- Stops the front of a drone's granule hopper from lifting, one on each side: 40,000 a year.
- Datum: the upright edge where the hopper's front and side faces would meet, at the height of a locking pin; x aft, y outboard, z up.
- Hopper: HDPE, 3 mm thick, its edge rounded to 14 mm. It must not be pierced.
- Pin: 8 mm, fixed to the frame, along y at x = -2. Locked, its tip is at y = -2; drawn back, at y = 6, and the hopper must then lift past it.
- At rest the part must stay 2 mm below the pin, so that the hopper can be weighed.
- Load: 270 N upward against the pin.
- A battery slides past 7 mm ahead of the front face, inboard of y = -1, its corner rounded to 7 mm.
- Fertilizer and sun.

An HDPE hopper that can't be pierced is best welded, and that needs the same plastic. The keeper is injection moulded in HDPE and hot-plate welded on.

It wraps the corner. A 4 mm plate lies on the side face and a 3 mm leg on the front, together giving about 900 mm² of flat weld, or 0.3 MPa on average at 270 N. The pin pushes 24 mm ahead of the middle of the plate's weld, and this twist brings the weld's worst corner to about 1.9 MPa, even without the leg's help; HDPE yields in shear at about 14. The plate's top edge takes the pin. A round pin touches a flat edge only along a line, so the edge yields, at about 25 MPa, until the pin lies in a groove 270 / (25 × 4) = 2.7 mm wide. That is 0.2 mm deep, which a plate 44 mm high can spare.

The plate is thinner than the 6 mm at which the drawn pin stands, so it passes with 2 mm to spare. The leg leaves 4 mm to the battery, and the plate's front edge 3 mm to the battery's rounded corner.

The plate is 44 mm high at the pin and tapers aft; the leg tapers too. Top and bottom are alike, so either end may be up, and one mould serves both sides.

The part in FreeCAD (millimetres):

```python
"""Hopper keeper. The plate lies on the hopper's side face, and the leg on its front; either end may be the top.
The origin is on the datum's upright edge, but 28 mm below the pin's axis; x points aft, z outboard, and y up or down."""

import math

import FreeCAD as App
import Part
from FreeCAD import Vector

DRAFT = 1
HOPPER_R = 14
KEEPER_X, KEEPER_H, KEEPER_T, KEEPER_LEG, KEEPER_LEG_T = (-8, 32), 44, 4, 24, 3  # the pin stands over a keeper that is welded round the hopper's corner


def outline(points, r, inset=0, z=0):
    """A convex polygon with rounded corners, drawn in by the inset."""
    corners = [Vector(x, y, z) for x, y in points]
    arcs = []
    for i, p in enumerate(corners):
        a = (corners[i - 1] - p).normalize()
        b = (corners[(i + 1) % len(corners)] - p).normalize()
        angle = a.getAngle(b) / 2
        centre = p + (a + b).normalize() * (r / math.sin(angle))
        tangent = r / math.tan(angle)
        arcs.append([centre + (q - centre).normalize() * (r - inset)
                     for q in (p + a * tangent, p, p + b * tangent)])
    edges = []
    for i, arc in enumerate(arcs):
        edges.append(Part.Arc(*arc).toShape())
        edges.append(Part.LineSegment(arc[2], arcs[(i + 1) % len(arcs)][0]).toShape())
    return Part.Wire(edges)


def oblong(u0, u1, v0, v1, z=0):
    return Part.makePolygon([Vector(u0, v0, z), Vector(u1, v0, z), Vector(u1, v1, z), Vector(u0, v1, z), Vector(u0, v0, z)])


(fore, aft), half, draft = KEEPER_X, KEEPER_H / 2, 0.6
root = HOPPER_R * math.tan(math.radians(draft))

inset = KEEPER_LEG * math.tan(math.radians(draft))
leg = Part.makeLoft([
    oblong(root - KEEPER_LEG_T, root, -half, half),
    oblong(root - KEEPER_LEG_T + inset, root - inset, -half + inset, half - inset, -KEEPER_LEG),
], True, True)

keep = Part.Face(Part.makePolygon([
    Vector(-KEEPER_LEG_T, y, z)
    for y, z in [(half - 12, -KEEPER_LEG), (half + 4, 0), (-half - 4, 0), (12 - half, -KEEPER_LEG), (half - 12, -KEEPER_LEG)]
])).extrude(Vector(2 * KEEPER_LEG_T, 0, 0))
keep = keep.makeFillet(3, [e for e in keep.Edges if e.BoundBox.ZMax < -KEEPER_LEG + 0.1 and e.BoundBox.XLength > 1])
leg = leg.common(keep)

points = [(fore, half), (HOPPER_R, half), (aft, half - 8), (aft, 8 - half), (HOPPER_R, -half), (fore, -half)]
plate = Part.makeLoft([
    outline(points, 3),
    outline(points, 3, KEEPER_T * math.tan(math.radians(DRAFT)), KEEPER_T),
], True, True)

result = plate.fuse(leg).removeSplitter()
Part.show(result)
```
